The cap closes the rod end of an electric cylinder, guides its 40 mm rod and stops its piston. Datum is the barrel's end face, 70 mm outside and 63 mm in the bore.

- Six M8 tie rods on an 88 mm circle stand 18 mm above the face and take dome nuts, 13 mm across flats.
- The piston must meet its buffer 58 mm inside the barrel. The buffer is a rubber ring, 62.5 × 50 × 6 mm, bonded to the cap.
- The rod runs in a bought bush, 40 × 44 × 40 mm.
- The wiper needs a groove 48 mm across and 5 mm wide, with a 43 mm mouth, and its lip stands outside.

The tie rods are tightened to 24 kN in all, and the piston can strike with 6,360 N. The workshop is dusty. Make it for 300 cylinders a year.

Everything here is concentric with the rod, so the cap is turned from aluminium bar, with the spigot and the bush's seat cut in one chucking. It is anodised black.

The spigot is 62.9 mm across and reaches 52 mm into the barrel, which puts the face of the 6 mm buffer at 58 mm. A nose of 49.8 mm, 3 mm long, centres the ring. The bush sits inside the spigot, so guiding the rod adds no length outside.

The flange is 104 mm across, because the nuts' corners reach 103 mm. At 10 mm thick it leaves 8 mm of tie rod for the nuts. The tie rods' pull bends it over the barrel's wall by 24,000 × 10.75 × 6 / (209 × 10²) = 74 MPa, low for 6061-T6.

The wiper sits in a boss of 58 mm that stands 8 mm above the flange and leaves 5 mm of wall round the groove. Between bush and wiper, a 40.5 mm throat clears the rod.

The model, in CadQuery:

```python
"""Front cap."""

import cadquery as cq

STROKE = 150
OVERRUN = 2
EDGE = 0.5  # lead-in chamfer
RING_PLAY = 0.1  # of a spigot or spacer in its bore
LOW_FORK_H = 32
FOOT_T = 12
BAR_N = 6
CAGE_L = 132
HOUSING_H = 82
CAP_D = 104
BARREL_ID = 63
BARREL_L = 302
TIE_PCD = 88
TIE_HOLE = 8.4
CAP_T, BOSS_D, BOSS_H = 10, 58, 8
FOOT_Z = LOW_FORK_H
HOUSING_Z = FOOT_Z + FOOT_T + CAGE_L
BARREL_Z = HOUSING_Z + HOUSING_H
CAP_Z = BARREL_Z + BARREL_L
SPIGOT_H = 34
BUFFER_ID = 50
BUFFER_T = 6
PISTON_L = 50
ROD_BUSH_OD, ROD_BUSH_L, NOSE_H, THROAT_D = 44, 40, 3, 40.5  # ISO 3547
WIPER_OD = 48
WIPER_GROOVE = 5
WIPER_MOUTH = 43
WIPER_LIP = 2
SPIGOT_D = BARREL_ID - RING_PLAY
BUFFER_Z = BARREL_Z + SPIGOT_H
PISTON_Z = BUFFER_Z + BUFFER_T + OVERRUN
STOP_Z = PISTON_Z + PISTON_L + STROKE + OVERRUN
CAP_SPIGOT = CAP_Z - STOP_Z - BUFFER_T

CAP_TOP = CAP_T + BOSS_H
WIPER_Z = CAP_TOP - WIPER_LIP - WIPER_GROOVE

# flange, boss, spigot and nose
cap = (
    cq.Workplane("XY")
    .circle(CAP_D / 2)
    .extrude(CAP_T)
    .edges("%CIRCLE")
    .chamfer(EDGE)
    .faces(">Z")
    .workplane()
    .circle(BOSS_D / 2)
    .extrude(BOSS_H)
    .faces(">Z")
    .edges()
    .chamfer(1)
    .faces("<Z")
    .workplane()
    .circle(SPIGOT_D / 2)
    .extrude(CAP_SPIGOT)
    .faces("<Z")
    .edges()
    .chamfer(EDGE)
    .faces("<Z")
    .workplane()
    .circle((BUFFER_ID - 0.2) / 2)
    .extrude(NOSE_H)
)

# rod bush seat, throat and wiper mouth
cap = (
    cap.faces("<Z")
    .workplane()
    .hole(ROD_BUSH_OD, ROD_BUSH_L)
    .faces("<Z")
    .edges()
    .chamfer(EDGE)
    .faces(">Z")
    .workplane()
    .hole(THROAT_D)
    .faces(">Z")
    .workplane()
    .hole(WIPER_MOUTH, WIPER_LIP + WIPER_GROOVE)
)
cap = cap.edges(cq.selectors.RadiusNthSelector(0)).chamfer(0.3)
cap = cap.faces(">Z").edges(cq.selectors.RadiusNthSelector(0)).chamfer(0.3)

# wiper groove
cap = cap.cut(
    cq.Workplane("XY", origin=(0, 0, WIPER_Z)).circle(WIPER_OD / 2).extrude(WIPER_GROOVE)
)

# tie bar holes
cap = (
    cap.faces(">Z")
    .workplane()
    .polarArray(TIE_PCD / 2, 0, 360, BAR_N)
    .hole(TIE_HOLE)
)

result = cap
```
